Inside the water tank of a mopping robot, two drip wells pass water through holes in the floor to the cloth below; this part closes one well, so that only pumped water gets in. The well's rim is a rounded slot 52 mm long and 11 mm wide, which is the datum plane, and two bosses for 2.2 mm screws end level with it, 19 mm to each side of the middle. A foam gasket 2 mm thick lies on the rim and must be squeezed to 1.4 mm, never more; it leaves 4.4 mm holes over the bosses. A silicone hose of 3 mm bore comes from above, 8 mm off the middle, with 1.5 ml/min, half of the pump's flow, at low pressure, the part stands under about 30 mm of tap water, and 120,000 are needed a year.

The cover needs a flat face for the gasket, a hose connection and a fixed squeeze, all in water. A small ABS moulding gives the three in one piece.

The plate follows the rim, 52 × 11 mm, and is 2 mm thick. Under it two spigots, 4.4 mm across and 1.4 mm long, pass through the gasket and stand on the bosses. They set the squeeze at 30 %, however hard the screws are driven. Above them, bosses rise to 3.6 mm and spread the load of the screw heads; the holes are 2.4 mm.

The nipple is 3.5 mm across and stretches the 3 mm hose by a sixth, which is enough at this pressure without a clip. It ends 8 mm above the plate's underside in a tapered tip. Its bore is 1.2 mm at the tip and widens slightly downward, so the core pin pulls out.

The part in build123d (millimetres):

```python
"""Drip cover. Two spigots stand on the well's bosses and set the gasket's squeeze. z = 0 is the plate's underside, 1.4 mm above the well's rim."""

import math
from build123d import *

DRAFT = 0.6
DRIP_L = 52
DRIP_W = 11
DRIP_SCREW = 19
TANK_SEALED = 1.4
DRIP_BOSS = 3.6
DRIP_SPIGOT = 4.4
NIPPLE_D = 3.5


def outline(points, r=0):
    with BuildSketch() as sketch:
        turning = sum(a[0] * b[1] - a[1] * b[0] for a, b in zip(points, [*points[1:], points[0]]))
        Polygon(*(points if turning > 0 else points[::-1]), align=None)
        if r:
            fillet(sketch.vertices(), r)
    return sketch.sketch


def link(a, ra, b, rb):
    """Two circles and the tangents between them."""
    a, b = Vector(*a), Vector(*b)
    way = (b - a).normalized()
    left, right = (way.rotate(Axis.Z, side * math.degrees(math.acos((ra - rb) / (b - a).length))) for side in (1, -1))
    with BuildSketch() as sketch:
        with BuildLine():
            Line(a + right * ra, b + right * rb)
            ThreePointArc(b + right * rb, b + way * rb, b + left * rb)
            Line(b + left * rb, a + left * ra)
            ThreePointArc(a + left * ra, a - way * ra, a + right * ra)
        make_face()
    return sketch.sketch


def lean(height):
    """How far a drafted wall moves over that height."""
    return height * math.tan(math.radians(DRAFT))


def prism(sketch, z0, z1, angle=DRAFT):
    """The sketch, drawn at z0 and extruded to z1. It narrows on its way by the draft angle, and widens if that is negative."""
    way = (0, 0, math.copysign(1, z1 - z0))
    with BuildPart() as part:
        extrude(Pos(0, 0, z0) * sketch, amount=abs(z1 - z0), dir=way)
        if angle:
            draft([face for face in part.faces() if abs(face.normal_at().Z) < 0.01], Plane((0, 0, z0), z_dir=way), angle)
    return part.part


def turned(profile, x=0, y=0):
    """A profile of (radius, z), revolved about the upright through x, y."""
    with BuildPart() as part:
        revolve(Plane.XZ * outline(profile), Axis.Z)
    return Pos(x, y) * part.part


def cone(x, y, d0, z0, d1, z1):
    return turned([(0, z0), (d0 / 2, z0), (d1 / 2, z1), (0, z1)], x, y)


def post(x, y, d, root, tip):
    """A drafted boss or core pin, d across at its tip."""
    return cone(x, y, d + 2 * lean(abs(tip - root)), root, d, tip)


def cut(*shapes):
    add(list(shapes), mode=Mode.SUBTRACT)


def drip_plan(more=0):
    return link((-(DRIP_L - DRIP_W) / 2, 0), DRIP_W / 2 + more, ((DRIP_L - DRIP_W) / 2, 0), DRIP_W / 2 + more)


ends = [side * DRIP_SCREW for side in (1, -1)]
with BuildPart() as part:
    add([prism(drip_plan(), 0, 2, 0), *(post(x, 0, 5.6, 1, DRIP_BOSS) for x in ends), *(post(x, 0, DRIP_SPIGOT, 0, -TANK_SEALED) for x in ends)])
    add(turned([(0, 1), (NIPPLE_D / 2 + 0.05, 1), (NIPPLE_D / 2, 7), (1.4, 8), (0, 8)], -8, 0))
    cut(*(post(x, 0, 2.4, -TANK_SEALED - 0.1, DRIP_BOSS + 0.1) for x in ends), post(-8, 0, 1.2, -0.1, 8.1))

result = part.part
```
